- Backbone on top of a 1 mm sheet-steel turning disc; it carries a robot arm's hinge. Datum: disc centre, x forward. One a year.
- The disc is flat to a radius of 106 mm. Under it, a bearing ring takes M4 screws at x = ±62, and a gear takes M3 screws at x = ±7. All come from above through the rail.
- A servo mount's foot, 3 mm thick and wider than the rail, lies between rail and disc from x = −12 to 53.5. An M4 screw from above enters it at x = 26.
- The hinge bracket, 20 mm wide, stands on top from x = −104 to −66, with M4 screws from above at −84 and −72.
- An M5 stop screw comes from below at x = −93 and takes about 200 N sideways at the peak, when a rubber buffer stops 0.5 J within 5 mm.
- Arm drive at stall: about 130 N up or down between the ring's screws.
- Visible from the audience; black preferred.

Thin sheet cannot carry the hinge, which stands outside the ring's screws, so a solid bar ties the hinge, servo foot, gear and ring together. Standard 20 × 10 flat bar matches the bracket's width. It is sawn to 183 mm, from x = −104 to 79; its rear corners stay just inside the flat of the disc.

A notch 3 mm deep, from −12.5 to 54, takes the foot with 0.5 mm to spare at each end, so the bar lies flat on disc and foot alike.

The weakest section is the 7 mm left over the notch, at the 4.5 mm hole: 15.5 × 7² / 6 = 127 mm³. A force of 130 N in the middle of the 124 mm span gives 4,030 N·mm, or 32 MPa. 6061-T6 yields near 275.

The full 10 mm at the rear gives the M5 and M4 screws deep threads. Notch and holes are machined in one set-up from below, then the bar is anodised black.

CAD program (CadQuery, mm):

```python
"""Rail."""

import cadquery as cq

PLATE = 3  # thickness of the servo mount's foot, and depth of the notch
CLEAR = {3: 3.4, 4: 4.5, 5: 5.5, 8: 9}  # clearance holes
HORN_R = 7
RING_INNER_R = 62
STOP_R = 93
RAIL_X, RAIL_W, RAIL_H = (-104, 79), 20, 10
BRACKET_SCREWS = (-84, -72)
MOUNT_X = (-7, 53.5)
FOOT_X = -12
FOOT_SCREW_X = 26
RAIL_NOTCH = (FOOT_X - 0.5, MOUNT_X[1] + 0.5)  # takes the foot
RAIL_HOLES = {CLEAR[4]: (-RING_INNER_R, FOOT_SCREW_X, RING_INNER_R), CLEAR[3]: (-HORN_R, HORN_R)}
RAIL_TAPS = {4: BRACKET_SCREWS, 5: (-STOP_R,)}

rail = (
    cq.Workplane("XY")
    .center(sum(RAIL_X) / 2, 0)
    .rect(RAIL_X[1] - RAIL_X[0], RAIL_W)
    .extrude(RAIL_H)
)
notch = (
    cq.Workplane("XY")
    .center(sum(RAIL_NOTCH) / 2, 0)
    .rect(RAIL_NOTCH[1] - RAIL_NOTCH[0], RAIL_W)
    .extrude(PLATE)
)
rail = rail.cut(notch)
for d, places in (*RAIL_HOLES.items(), *RAIL_TAPS.items()):
    holes = cq.Workplane("XY").pushPoints([(x, 0) for x in places]).circle(d / 2).extrude(RAIL_H)
    rail = rail.cut(holes)

result = rail
```
